To set the pressure angle on a gear-cutter grinder, the setter turns a worm that climbs round this fixed wheel and tilts the work cradle with it, 6° a turn over a range of 25°. The worm has one right-hand start of module 3, 20° flanks and a 56 mm pitch diameter, and its axis passes 118 mm below that of a 60 mm shaft, which holds the wheel by an 18 x 11 x 50 mm key on top, standing 4 mm out of the shaft. The wheel has a room of 190 mm diameter between faces 25.1 mm to each side of its middle, carries an estimated 400 N m, is greased, and is needed 20 times a year.

A single-start worm that moves 6° a turn needs 60 teeth. At module 3 their pitch diameter is 180 mm, which suits the centres: 90 + 28 = 118 mm.

The load at the teeth is 400 N m / 90 mm = 4.4 kN. The 28 mm wide rim is therefore hollowed to the worm, and the flanks wrap round it and bear along lines, where straight teeth would touch at points. All 60 teeth are cut, though the tilt uses only a short arc.

GJS-600 is enough for a greased mesh that is turned by hand and then stands still. The blank is turned, the keyway broached, and the teeth milled on five axes.

The hub is 50 mm long, so the key bears over its full length: 400 N m / 32 mm = 12.5 kN on 32 x 4 mm of straight flank, or 98 MPa. Its 90 mm diameter leaves 10.7 mm over the keyway. Each end clears its neighbour by 0.1 mm.

CAD program (FreeCAD, mm):

```python
"""Tilt wheel. The shaft's axis is z, with the wheel's middle at the origin; +y is up, toward the key, and the worm passes below on -y."""

import math
import FreeCAD as App
import Part
from FreeCAD import Vector

BORE_LEAD = 0.5  # chamfer of a hub's bore
KEYS = {14: (5, 5, 3), 19: (6, 6, 3.5), 22: (8, 7, 4), 25: (8, 7, 4), 30: (8, 7, 4), 60: (18, 11, 7), 63.5: (10, 8, 5)}  # DIN 6885: width, height, depth in the shaft
TRUNNION_D = 60
TILT_GEAR = dict(module=3, d=56, length=60, face=28, teeth=60, shift=0, rim=188)  # the worm's module, diameter and length, then its wheel
Z = Vector(0, 0, 1)
ORIGIN = Vector(0, 0, 0)


def keyway(d, half):
    w, h, depth = KEYS[d]
    return Part.makeBox(w, d / 2 + h - depth + 0.3, 2 * half, Vector(-w / 2, 0, -half))


def centres(gear):
    return gear["d"] / 2 + gear["module"] * (gear["teeth"] / 2 + gear["shift"])


def tooth_gap(gear, z):
    """The gap that the worm's thread sweeps out of its wheel on +x, in the section at z."""
    module, worm, axis, slope = gear["module"], gear["d"] / 2, centres(gear), math.tan(math.radians(20))
    rolling, outside = module * gear["teeth"] / 2, axis - gear["rim"] / 2 - 0.5
    tip = math.sqrt((worm + 1.15 * module) ** 2 - z ** 2)

    def thread(u, side):
        return side * (math.pi * module / 4 - (math.hypot(u, z) - worm) * slope) + module / 2 * math.atan2(z, u)

    def contact(u, side):
        """Where the thread, at u from the worm's axis, touches: its normal goes through the pitch point."""
        y = (rolling + u - axis) / (side * slope * u / math.hypot(u, z) + module / 2 * z / (u ** 2 + z ** 2))
        turn = App.Rotation(Z, math.degrees((thread(u, side) - y) / rolling))
        return turn.multVec(Vector(axis - u, y, z))

    def flank(points):
        curve = Part.BSplineCurve()
        curve.interpolate(Points=points, Parameters=[float(k) for k in range(len(points))])
        return curve.toShape()

    left, right = ([contact(outside + (tip - outside) * k / 5, side) for k in range(6)] for side in (-1, 1))
    flanks = [flank(left), flank(right[::-1])]
    reach = 0.53 * (right[-1] - left[-1]).Length
    leaving = flanks[0].tangentAt(flanks[0].LastParameter)
    arriving = flanks[1].tangentAt(flanks[1].FirstParameter)
    root = Part.BezierCurve()
    root.setPoles([left[-1], left[-1] + leaving * reach, right[-1] - arriving * reach, right[-1]])  # a full radius
    return Part.Wire([flanks[0], root.toShape(), flanks[1], Part.makeLine(right[0], left[0])])


def throat_r(gear):
    return gear["d"] / 2 - gear["module"]


def tooth_gaps(gear):
    """Gaps whose flanks wrap round the worm, so that they bear along lines. A tooth stands on +x."""
    sections = [tooth_gap(gear, (gear["face"] + 1) * k / 6) for k in range(-3, 4)]
    gap = Part.makeLoft(sections, True, False, False, 8)
    return [gap.rotated(ORIGIN, Z, (k + 0.5) * 360 / gear["teeth"]) for k in range(gear["teeth"])]


WORM_HUB_D = 90
WORM_HUB_HALF = 25
HUB_LEAD = 1
gear = TILT_GEAR
bore = TRUNNION_D

# Half section of the blank, its rim hollowed to the worm
hub_r, rim_r, bore_r = WORM_HUB_D / 2, gear["rim"] / 2, bore / 2
face = gear["face"] / 2
throat = math.sqrt(throat_r(gear) ** 2 - (centres(gear) - rim_r) ** 2)
points = [Vector(r, 0, z) for r, z in (
    (rim_r, throat),
    (rim_r, face),
    (hub_r, face),
    (hub_r, WORM_HUB_HALF - HUB_LEAD),
    (hub_r - HUB_LEAD, WORM_HUB_HALF),
    (bore_r + BORE_LEAD, WORM_HUB_HALF),
    (bore_r, WORM_HUB_HALF - BORE_LEAD),
    (bore_r, -WORM_HUB_HALF + BORE_LEAD),
    (bore_r + BORE_LEAD, -WORM_HUB_HALF),
    (hub_r - HUB_LEAD, -WORM_HUB_HALF),
    (hub_r, -WORM_HUB_HALF + HUB_LEAD),
    (hub_r, -face),
    (rim_r, -face),
    (rim_r, -throat),
)]
hollow = Part.Arc(points[-1], Vector(centres(gear) - throat_r(gear), 0, 0), points[0]).toShape()
section = Part.Face(Part.Wire(Part.makePolygon(points).Edges + [hollow]))

# The seam of the revolved faces lies in the keyway and in a tooth gap
wheel = section.revolve(ORIGIN, Z, 360).rotated(ORIGIN, Z, 90 + 180 / gear["teeth"])
wheel = wheel.cut(keyway(bore, WORM_HUB_HALF))
wheel = wheel.cut(tooth_gaps(gear))

result = wheel
Part.show(result)
```
